- The vertical pivot of a robot vacuum's front caster. It stays fixed in the fork and swivels in the chassis.
- Fork: a 3.95 mm bore, 6.5 long. Measure heights from its lower end.
- Chassis: a 4.2 bore starts at 6.5. At its top two sprung fingers carry beads that close to 3.4 across between 25.7 and 26, and end at 26.5. They must hold the caster when the robot is lifted, yet let a hand pull it out for cleaning.
- The roller's crown passes 2.5 below the fork's bore.
- Worst load: the robot drives into an 8 mm door strip with 18.5 N, acting 17 below the chassis bore.
- Damp floors and hair. 60,000 a year.

Bending settles the material. 18.5 N × 17 mm = 314 N·mm on a 4 mm shank is 314 / 6.28 = 50 MPa. That is easy for steel but close to yield for a plastic stem moulded with the fork.

A headed pin suits the volume, as it wastes almost no metal. The head is 7 across and 1.4 thick and uses about 4.2 mm of wire, little more than one diameter, so a single blow forms it. It stops against the fork's underside and still clears the roller by 1.1.

The shank is 28.5 long. It presses into the fork with 0.05 of interference and turns in the chassis with 0.2 of play. A groove 3.2 across, from 24.8 to 26.5, takes the beads loosely, so they hold the stem without braking it. The tip is chamfered to spread the fingers on the way in. Zinc plating covers the damp.

The part in FreeCAD (millimetres):

```python
"""Caster stem. It is knurled under its head, where the fork grips it."""

import FreeCAD as App
import Part
from FreeCAD import Vector

STEM_D = 4
BEAD_Z = 44.5
STEM_TOP = 47
STEM_GROOVE = (3.2, BEAD_Z - 1.2, BEAD_Z + 0.5)  # diameter, from, to
FORK_Z = 18.5


def turned(*points):
    """Revolves a section of (radius, z) corners about z."""
    corners = [Vector(x, 0, z) for x, z in points]
    section = Part.Face(Part.makePolygon(corners + corners[:1]))
    return section.revolve(Vector(0, 0, 0), Vector(0, 0, 1), 360)


r, top, (d, low, high) = STEM_D / 2, STEM_TOP - FORK_Z, STEM_GROOVE
result = turned(
    (0, -1.4), (3.2, -1.4), (3.5, -1.1), (3.5, 0), (r, 0),
    (r, low - FORK_Z), (d / 2, low - FORK_Z), (d / 2, high - FORK_Z), (r, high - FORK_Z),
    (r, top - 0.9), (r - 0.5, top), (0, top),
)
Part.show(result)
```
